Please design a fixed front paw for a toy rat that rolls on hidden wheels. The same piece should serve left and right, so 200,000 are needed a year.

Take the mounting hole's axis as datum, with heights from the floor. The hole is D-shaped, 3.5 mm across, with its flat 1.25 mm behind the axis. It runs through the chassis from its underside at 6.5 mm to 9.6 mm. The hole itself is turned 10°, so that the toes point outward on either side. Just behind the axis on the left, a switch knob slides past, so keep within 4.5 mm inboard there. On both sides a shell screw goes up into the chassis 9 mm behind the axis and 1.1 mm outboard of it; leave its 4.2 mm head free to pass.

The rat crosses door strips 2 mm high, which the paw must clear. It is seen from close up, gets handled, and must survive a 0.85 m drop.

Clearing a 2 mm strip with some margin puts the sole 2.8 mm above the floor. That leaves 3.7 mm of height up to the chassis, where the instep is cut flat to bear on the underside.

A D-shaped post, 3.4 mm across with its flat at 1.2 mm, rises 3 mm into the hole and ends 0.1 mm below its top. It is glued there. The flat sets the angle, and since the hole carries the splay, one moulding fits both sides.

Four tapered toes reach up to 15.5 mm ahead of the post, the outer two about 2 mm shorter. Behind the post the foot narrows, which keeps it off the switch knob. It ends 6.4 mm behind the axis, which leaves the shell screw's head about 0.3 mm to pass.

It is moulded in ABS. The flanks of toes and heel swell by 0.1 to 0.2 mm just above the sole, so the mould parts along their widest line, up to about 1 mm higher than the sole's edge. The sole is hollowed by up to 2.3 mm, so the instep is about 1.4 mm thick and doesn't sink. The knuckles and toes stay solid, up to 3.5 mm thick, and can sink where they are seen. So the gate must go under the knuckles, where it packs them longest, and the first shots must be checked for sinks. The heel is raked upward.

The model, in CadQuery:

```python
"""Fore paw."""

import math
import cadquery as cq

PAW_Z = 2.8
PAW_SOLE = [(-30, 0), (-1, 0), (2.5, 0.6), (5, 1.6), (6.6, 2.8), (12, 2.8)]  # the heel is raked: x, z
FORE_PAW = dict(length=15.5, toes=[(-3.9, -2.2), (-1.3, -0.2), (1.4, 0), (4, -2)])  # toes: across, how far short of the longest
PAW_POST = 3.4
PAW_POST_FLAT = 1.2
PAW_SOCKET_Z = 9.6
PAW_POST_TOP = PAW_SOCKET_Z - PAW_Z - 0.1
BELLY_Z = 6.5


def bearing(a, b):
    return math.degrees(math.atan2(b.y - a.y, b.x - a.x))


def arch_wire(x, half, height):
    points = [(x, -half, 0), (x, -0.72 * half, 0.68 * height), (x, 0, height), (x, 0.72 * half, 0.68 * height), (x, half, 0)]
    return cq.Wire.assembleEdges([
        cq.Edge.makeSpline([cq.Vector(*p) for p in points]),
        cq.Edge.makeLine(cq.Vector(x, half, 0), cq.Vector(x, -half, 0)),
    ])


def paw(length, toes):
    """The toes point to -x from the post; the sole is z = 0 and is hollow."""
    ankle, knuckles = BELLY_Z - PAW_Z, 8 - length
    instep = [(6.4, 2, 6.4), (5.4, 2.6, 7), (3, 3.2, 7), (0, 3.6, 6.3), (knuckles / 3, 4.1, 5.3), (2 * knuckles / 3, 4.6, 4.2), (knuckles, 5, 3.1), (knuckles - 2, 4.6, 2)]
    foot = cq.Workplane(obj=cq.Solid.makeLoft([arch_wire(*row) for row in instep]))

    for across, short in toes:
        tip, root = cq.Vector(-length - short, across * 1.2, 0), cq.Vector(knuckles + 3, across * 0.7, 0)
        reach = (tip - root).Length
        rows = [(0, 1.2, 3), (0.2, 1.35, 3.5), (0.4, 1.35, 3.3), (0.6, 1.4, 3.1), (0.8, 1.15, 2.3), (1, 0.4, 0.9)]
        toe = cq.Solid.makeLoft([arch_wire(share * reach, half, height) for share, half, height in rows])
        foot = foot.union(cq.Workplane(obj=toe.moved(cq.Location(root, cq.Vector(0, 0, 1), bearing(root, tip)))))

    above = cq.Workplane("XY", origin=(0, 0, ankle)).box(20, 20, ankle, centered=(True, True, False))
    under = cq.Workplane("XZ").polyline([*PAW_SOLE, (12, -10), (-30, -10)]).close().extrude(20, both=True)
    foot = foot.cut(above).cut(under)

    hollow = [(2.6, 1.1, 1.6), (1.6, 1.7, 2.1), (0, 2.1, 2.3), (knuckles / 3, 2.5, 2.3), (2 * knuckles / 3, 3, 2.1), (knuckles + 0.8, 3.3, 1.6)]
    inside = cq.Solid.makeLoft([arch_wire(x, half, height + 0.3) for x, half, height in hollow])
    foot = foot.cut(cq.Workplane(obj=inside).translate((0, 0, -0.3)))

    return foot.union(paw_post(ankle, PAW_POST_TOP))


def paw_post(z0, z1):
    radius = PAW_POST / 2
    half_flat = math.sqrt(radius**2 - PAW_POST_FLAT**2)
    return (
        cq.Workplane("XY", origin=(0, 0, z0))
        .moveTo(PAW_POST_FLAT, half_flat)
        .threePointArc((-radius, 0), (PAW_POST_FLAT, -half_flat))
        .close()
        .extrude(z1 - z0)
    )


result = paw(**FORE_PAW)
```
